- Task: hold an upright dust-hose collar out in front of two mast arms.
- Datum: the collar's axis, x positive toward the arms.
- Collar: rolled steel sheet, 152.4 outside, about 420 long, gripped near mid-height. It has an open seam on the side away from the arms and must be free to close there by 4 mm onto the hose.
- Arms: level tops, each 50.8 wide, centred at y = ±111.1. They begin at x = 105 and run on in +x.
- Load: collar and hose, taken as 200 N downward on the collar's axis.
- Rides on a carriage that stops hard; workshop air with dust.
- Volume: 80 a year.

The collar has to be held firmly on one side and left free to close on the other. A flat yoke with a round saddle does that. It touches the collar over about 108 degrees, a weld some 143 mm long, and leaves the seam's side alone.

I cut it from 9.53 mm mild steel plate. It spans 273 mm, to the arms' outer faces, and lies on them from x = 105 to 135, which gives 30 mm of overlap to weld. The front corners taper toward the collar, where less width is needed.

At the arms' ends the moment is 200 N x 105 mm, or 21 N m. Over 102 x 9.53² / 6, the width that lies on the arms, that is 14 MPa. Between the arms, 171 mm apart, 59 mm of plate is left behind the saddle, and 200 N x 171 mm / 4 bends it with 10 MPa, so a hose that jerks at each stop does no harm. The laser makes saddle and outline together, and the yoke needs no bending.

The model, in FreeCAD:

```python
"""Collar yoke."""

import FreeCAD as App
import Part
from FreeCAD import Vector

PLATE_10 = 9.53
CARRIAGE_HALF = 136.5
COLLAR_D = 152.4
YOKE_X = (45, 135)


def make_collar_yoke():
    """The collar's axis is at the origin."""
    near, far = YOKE_X
    points = [(near, -70), (100, -CARRIAGE_HALF), (far, -CARRIAGE_HALF), (far, CARRIAGE_HALF), (100, CARRIAGE_HALF), (near, 70)]
    outline = Part.makePolygon([Vector(x, y, 0) for x, y in points + points[:1]])
    plate = Part.Face(outline).extrude(Vector(0, 0, PLATE_10))
    return plate.cut(Part.makeCylinder(COLLAR_D / 2, PLATE_10))


result = make_collar_yoke()
Part.show(result)
```
